A camera bar made of aluminium box section turns on a 16 mm stainless shaft at each end. This part sits inside the bar's end and joins the two.

The datum is the shaft's axis, at the middle of the joint.

- Inside, the bar measures 54 mm fore and aft and 34 mm in height. Its wall is 3 mm.
- The bar's end is 22 mm outboard of the datum.
- One upright 6 mm spring pin passes through bar, part and shaft at the datum.
- A lamp bracket bolts to the bar's front through the wall. Its two M5 screws, 11 mm either side of the datum, reach 9 mm into this part.
- Torque from the shaft: 20 N m when the drive stalls.
- It works in sea water, and shaft and bar are taken apart for service.
- 50 a year.

The joint has to turn a round shaft into a rectangular bar and also give the lamp screws a thread, since the bar's 3 mm wall is too thin for one. A solid block does both. It is milled from 6061, like the bar.

It measures 53.6 × 33.6 mm, so it slides in with 0.2 mm a side, and its 3 mm corner radii clear any inside the tube. It is 44 mm long and ends flush with the bar.

The bore is reamed to 16 mm. At stall the pin bears on 8.8 mm of metal above and below the shaft: 20,000 / (2 × 12.4) = 810 N each, or 15 MPa. That is low enough for a single pin, which can be driven out for service. In sea water bare 6061 would corrode against the stainless shaft and pin and seize them, so the block is anodised, and both go in with waterproof grease that is renewed at each service.

The two M5 holes are 12 mm deep and end short of the bore.

The part in CadQuery (millimetres):

```python
"""Bar hub. The origin is the datum: x runs aft, y up and z to port along the shaft."""

import cadquery as cq

SIDES = (1, -1)  # port, starboard

PIVOT_D = 16
TILT_BAR_W = 60
TILT_BAR_H = 40
TILT_BAR_WALL = 3
HUB_L = 44
HUB_W, HUB_H = TILT_BAR_W - 2 * TILT_BAR_WALL - 0.4, TILT_BAR_H - 2 * TILT_BAR_WALL - 0.4
LAMP_SCREW_PITCH = 22
HUB_PIN_HOLE_D = 6
HUB_LAMP_HOLE_D, HUB_LAMP_HOLE_DEPTH, HUB_LAMP_HOLE_PITCH = 5, 12, 0.8


def tapped_hole(at, d, depth, pitch):
    """A blind tapped hole with its drill point, running aft from its mouth."""
    drill = round(d - pitch + 0.01, 1)
    drilled = depth + 3 * pitch
    return (
        cq.Workplane("XY", origin=at)
        .polyline([
            (0, 0),
            (0, d / 2),
            (depth, d / 2),
            (depth, drill / 2),
            (drilled, drill / 2),
            (drilled + 0.3 * drill, 0),
        ])
        .close()
        .revolve(360, (0, 0, 0), (1, 0, 0))
    )


hub = (
    cq.Workplane("XY")
    .box(HUB_W, HUB_H, HUB_L)
    .edges("|Z")
    .fillet(3)
    .faces(">Z")
    .workplane(origin=(0, 0, 0))
    .hole(PIVOT_D)
    .cut(cq.Workplane("XZ").circle(HUB_PIN_HOLE_D / 2).extrude(HUB_H, both=True))
)
for s in SIDES:
    hub = hub.cut(tapped_hole(
        (-HUB_W / 2, 0, s * LAMP_SCREW_PITCH / 2),
        HUB_LAMP_HOLE_D, HUB_LAMP_HOLE_DEPTH, HUB_LAMP_HOLE_PITCH,
    ))

result = hub
```
